Above a robot's shoulder, the outline steps from Ø185 to a Ø140 arm tube, with a metal rim and screw heads between. Cover that step with a smooth, wipeable skin. It bears only knocks and hands.

Datum: the rim's underside, z = 0, on the tube's axis. The rim is Ø179.8 and 10 mm high. It has M3 threads at z = 5 at 60°, 120° and 180°, and a notch at 0°, 3 wide and 4 deep. A Ø185 rubber band ends at z = 0. Tube screws at z = 25 must be hidden. A white trim ring, 1 mm thick, is glued flush into the top face. That face crosses the axis at z = 114 and falls 40° toward 0°; seen along the axis, the ring spans radii 78 to 84. The part slides down over the tube before the next joint is fitted. 200 a year, 5 to 50 °C.

The skin needs a closed slanted top, an inner key and a trim groove. Thermoformed sheet would be cheaper to tool but would not form the key, so I mould it in PC-ABS, which stands knocks.

It is Ø187 at the foot with a 3 mm wall, which leaves 0.6 mm round the rim. Inside and outside lean 0.6° so that it leaves the mould, which parts at the lower edge. The top has a hole 0.7 mm clear of the tube all round. Its outer edge is rounded 4 mm, and the trim groove is 1 mm deep, leaving 2 mm beneath. If the groove's sides leaned 0.6° over the sleeve's whole height too, it would span radii 76.0 to 86.1 at 180° and leave gutters beside the trim, up to 2.4 mm wide seen along the axis, that hold dirt. So the sides stand upright at radii 77.6 and 84.4 all round; only 1.3 mm high, they need no draft, and the glue fills what stays open, 0.7 mm at most seen along the axis.

At 0° a key 2 mm wide drops into the rim's notch. Three countersunk M3 screws at 60°, 120° and 180° hold the sleeve. Their holes are drilled in a jig afterwards, since they run across the mould's opening direction.

The model, in build123d:

```python
"""Sleeve."""

from dataclasses import dataclass
from functools import cache
from math import cos, radians, sin, tan
from build123d import *

CLEAR = {2: 2.4, 2.5: 2.9, 3: 3.4, 4: 4.5, 5: 5.5, 6: 6.6, 8: 9, 10: 11}  # ISO 273
COUNTERSUNK_HEAD = 2.24  # x the thread, ISO 10642
SUNK = 0.1  # countersunk heads lie so far under a round face
DRILL_POINT = 140
TRIM_THICK = 1
ARM_TUBE = 140
ROOT_FLANGE = 10
SLEEVE, SLEEVE_WALL, SLEEVE_MIDDLE, SLEEVE_ANGLE, SLEEVE_EDGE, SLEEVE_DRAFT, TRIM = 187, 3, 114, 40, 4, 0.6, (78, 84)
SLEEVE_SCREW, SLEEVE_SCREW_ANGLES, SLEEVE_KEY, SLEEVE_PLAY = (3, 10), (60, 120, 180), (2, 3), 0.7  # the sleeve's screws at its back, its key, and its gap round the tube


def section(*corners):
    """Half the section of a turned piece, through corners (r, z). A third number chamfers the corner, or rounds it if negative."""
    with BuildSketch(Plane.XZ) as half:
        Polygon(*[c[:2] for c in corners], align=None)
        for r, z, size in [c for c in corners if len(c) > 2]:
            corner = half.vertices().sort_by_distance((r, z, 0))[0]
            chamfer(corner, size) if size > 0 else fillet(corner, -size)
    return half.sketch


def slant(z, angle):
    """A plane through height z on the axis that rises toward +x."""
    return Plane(origin=(0, 0, z), x_dir=(cos(radians(angle)), 0, sin(radians(angle))), z_dir=(-sin(radians(angle)), 0, cos(radians(angle))))


def round_about(d, count, z, start=0):
    """Places round a cylinder, looking outward."""
    return [Rot(0, 0, start + 360 * k / count) * Pos(d / 2, 0, z) * Rot(0, 90, 0) for k in range(count)]


@dataclass
class Holes:
    """A pattern of like holes. Each place is a mouth, with z pointing out of the metal."""
    places: list
    d: float
    depth: float
    through: bool = False
    thread: float = 0
    thread_depth: float = 0
    pitch: float = 0
    counterbore: float = 0
    sink: float = 0
    countersink: float = 0
    reamed: bool = False


def countersunk(m, places, through, sunk=0):
    return Holes(places, CLEAR[m], through, True, countersink=COUNTERSUNK_HEAD * m + 2 * sunk)


def drill(patterns):
    """Cuts hole patterns into the part that is being built."""
    tools = []
    for h in patterns:
        r = h.d / 2
        wall = [(h.thread / 2 or r, 0)]
        if h.counterbore:
            wall = [(h.counterbore / 2, 0), (h.counterbore / 2, -h.sink), (h.thread / 2 or r, -h.sink)]
        if h.countersink:
            wall = [(h.countersink / 2, 0), (h.thread / 2 or r, (h.thread / 2 or r) - h.countersink / 2)]
        if h.thread and h.thread_depth < h.depth:
            wall += [(h.thread / 2, -h.thread_depth), (r, -h.thread_depth)]
        point = 0 if h.through else r / tan(radians(DRILL_POINT / 2))
        wall[0] = (wall[0][0] + 0.2 * bool(h.countersink), 0.2)
        tool = Solid.revolve(section((0, 0.2), *wall, (wall[-1][0], -h.depth), (0, -h.depth - point)).face(), 360, Axis.Z)
        tools += [at * tool for at in h.places]
    add(tools, clean=False, mode=Mode.SUBTRACT)


def sleeve_places(d):
    return [round_about(d, 1, ROOT_FLANGE / 2, angle)[0] for angle in SLEEVE_SCREW_ANGLES]


SLEEVE_TOP = slant(SLEEVE_MIDDLE, -SLEEVE_ANGLE)


@cache
def sleeve_lump(inset):
    """The sleeve as a solid lump, or the room that lies inset within it."""
    r, high = SLEEVE / 2 - inset, 2 * SLEEVE_MIDDLE
    with BuildPart() as lump:
        Cone(r, r - high * tan(radians(SLEEVE_DRAFT)), high, rotation=(0, 0, 180), align=(Align.CENTER, Align.CENTER, Align.MIN))
        split(bisect_by=SLEEVE_TOP.offset(-inset), keep=Keep.BOTTOM)
        fillet(lump.faces().sort_by(Axis.Z)[-1].edges(), SLEEVE_EDGE - inset)
    return lump.part


@cache
def sleeve_outside():
    """All that the mould's cavity forms: the skin and the groove for the trim."""
    high, shift = 2 * SLEEVE_MIDDLE, TRIM_THICK * sin(radians(SLEEVE_ANGLE)) / 2
    with BuildPart() as groove:  # its sides are so low that they stand upright, without draft
        inner, outer = TRIM[0] - shift - 0.1, TRIM[1] + shift + 0.1
        revolve(section((inner, 0), (outer, 0), (outer, high), (inner, high)), Axis.Z)
        split(bisect_by=SLEEVE_TOP.offset(-TRIM_THICK), keep=Keep.TOP)
    with BuildPart() as lump:
        add(sleeve_lump(0))
        add(groove.part, mode=Mode.SUBTRACT)
    return lump.part


@cache
def sleeve_room():
    """All that the mould's core forms: the room, the hole for the tube and the key."""
    wall = SLEEVE / 2 - SLEEVE_WALL
    with BuildPart() as room:
        add(sleeve_lump(SLEEVE_WALL))
        with BuildSketch():
            Circle(ARM_TUBE / 2 + SLEEVE_PLAY)
        extrude(amount=2 * SLEEVE_MIDDLE)
        for z, grown in ((-1, 0), (SLEEVE_MIDDLE / 2, 0.5)):
            with BuildSketch(Plane.XY.offset(z)):
                with Locations((wall, 0)):
                    Rectangle(2 * (SLEEVE_KEY[1] + grown), SLEEVE_KEY[0] + 2 * grown)
        loft(ruled=True, mode=Mode.SUBTRACT)
    return room.part


def sleeve_holes():
    return [countersunk(SLEEVE_SCREW[0], sleeve_places(SLEEVE), SLEEVE_WALL + 0.5, SUNK)]


@cache
def make_sleeve():
    with BuildPart() as sleeve:
        add(sleeve_outside())
        add(sleeve_room(), mode=Mode.SUBTRACT)
        drill(sleeve_holes())
    return sleeve.part


result = make_sleeve()
```
